Behind the output flange of a robot joint, three planets turn on pins. This part closes their rear side and carries the second output bearing. Depths are from the flange's rear face.

- Planets: 16.8 mm across, on a 12 mm radius. With their washers they need 8.7 mm of depth, and they mesh outward with a fixed ring gear of 39.2 mm inside diameter.
- Pins: 4 mm, ending at 10.8 mm. At peak torque each end leans on this part with up to 170 N, sideways. The pins also locate it.
- Flange: M2.5 threads, 5.1 mm deep, on an 11.5 mm radius midway between the pins.
- Rear bearing: 30 × 37 × 4 mm, inner ring 32 mm outside, front face at 8.7 mm, 300 N radial.
- The front bearing's inner ring, 35 to 37.6 mm, ends 0.5 mm ahead of the flange's rear face and wants backing.
- A sun gear of 8.8 mm and a 9 mm hub turn in the centre. A rotating disc begins at 13 mm.
- Yearly need: 2,000.

The planets must reach the ring gear through this part, so it is a turned cup from which three 18 mm pockets are milled. They clear the planets by 0.6 mm and leave three posts.

Each post takes an M2.5 cap screw, with 1.4 mm of metal between its hole and the pocket. The heads sink 3 mm into the 4 mm floor, clear of the rotating disc. At 2.3 kN each and a friction of 0.15 the screws hold 3 × 2300 × 0.15 × 0.0115 = 11.9 N m. The pins ask for 3 × 170 × 0.012 = 6.1 N m.

The pin holes are 4.03 mm, so the cage slides on and the pins alone locate it. A 29.98 mm journal behind a 32 mm shoulder takes the bearing's inner ring. Short lips on the posts reach 0.5 mm forward, behind the front bearing's inner ring.

7075-T6 keeps it light and strong at the thin walls. The outside is turned in one chucking with the journal and then holds the cage while the pin holes are drilled.

CAD program (CadQuery, mm):

```python
"""Planet cage.

Its origin is in the front face of its lips, 0.5 mm ahead of the flange's rear face, with +z toward the rear.
Names that end in _AT are depths behind the joint's fixed front face; the flange's rear face lies at 6.7 there.
"""

import cadquery as cq

LEAD = 0.3
SLIP = 0.03
RETAINED = 0.02
M2_5 = (2.5, 0.45, 2.7)
MOUTH = 0.4  # a tapped or reamed hole's chamfer is so much wider than the hole
OUTPUT_BEARING = (35, 44, 5, 37.6)  # 6707-2RS
CAGE_BEARING = (30, 37, 4, 32)  # 6706, preloaded back to back with the 6707: the pair is rated for 8 N m of tilt
MODULE = 0.4
SUN_TEETH = 20
PLANET_TEETH = 40
PLANETS = 3
PLANET_R = MODULE * (SUN_TEETH + PLANET_TEETH) / 2
OUTPUT_PLANET_W = 8
WASHER_T = 0.3
END_PLAY = 0.05
RING_LIP = 1.2
NOSE_AT = RING_LIP + OUTPUT_BEARING[2]
PIN_D = 4
FLANGE_BACK_AT = 6.7
OUTPUT_PLANET_AT = FLANGE_BACK_AT + WASHER_T + END_PLAY
CAGE_FLOOR_AT = OUTPUT_PLANET_AT + OUTPUT_PLANET_W + END_PLAY + WASHER_T
CAGE_BACK_AT = CAGE_FLOOR_AT + CAGE_BEARING[2]
CAGE_D, CAGE_LIP_D, CAGE_BORE, CAGE_HOLE, CAGE_POCKET_D, CAGE_RELIEF = 37.4, 35.4, 16, 13, 18, 0.4
CAGE_SCREW_R = 11.5
CAGE_HEAD_D = 5
CAGE_HEAD_SUNK = 3
POST_ANGLE = 180 / PLANETS


def face_at(z, inward):
    """A workplane to drill from: inward is +1 from the front, -1 from the rear."""
    return cq.Workplane(cq.Plane(origin=(0, 0, z), xDir=(1, 0, 0), normal=(0, 0, -inward)))


journal, shoulder, relief = CAGE_BEARING[0] - RETAINED, CAGE_BEARING[3], CAGE_FLOOR_AT - CAGE_RELIEF
section = [
    (CAGE_LIP_D / 2, NOSE_AT),
    (CAGE_D / 2, NOSE_AT),
    (CAGE_D / 2, relief - LEAD),
    (CAGE_D / 2 - LEAD, relief),
    (shoulder / 2, relief),
    (shoulder / 2, CAGE_FLOOR_AT),
    (journal / 2, CAGE_FLOOR_AT),
    (journal / 2, CAGE_BACK_AT - LEAD),
    (journal / 2 - LEAD, CAGE_BACK_AT),
    (CAGE_HOLE / 2, CAGE_BACK_AT),
    (CAGE_HOLE / 2, CAGE_FLOOR_AT),
    (CAGE_BORE / 2, CAGE_FLOOR_AT),
    (CAGE_BORE / 2, FLANGE_BACK_AT),
    (CAGE_LIP_D / 2, FLANGE_BACK_AT),
]
cage = (
    cq.Workplane("XZ")
    .polyline([(r, z - NOSE_AT) for r, z in section])
    .close()
    .revolve(360, (0, 0, 0), (0, 1, 0))
)

pockets = (
    cq.Workplane("XY")
    .polarArray(PLANET_R, 0, 360, PLANETS)
    .circle(CAGE_POCKET_D / 2)
    .extrude(CAGE_FLOOR_AT - NOSE_AT)
)
cage = cage.cut(pockets)

cage = (
    cage.copyWorkplane(face_at(CAGE_FLOOR_AT - NOSE_AT, 1))
    .polarArray(PLANET_R, 0, 360, PLANETS)
    .cskHole(PIN_D + SLIP, PIN_D + MOUTH, 90, CAGE_BEARING[2])
)
cage = (
    cage.copyWorkplane(face_at(CAGE_BACK_AT - NOSE_AT, -1))
    .polarArray(CAGE_SCREW_R, POST_ANGLE, 360, PLANETS)
    .cboreHole(M2_5[2], CAGE_HEAD_D, CAGE_HEAD_SUNK, CAGE_BACK_AT - NOSE_AT)
)

result = cage
```
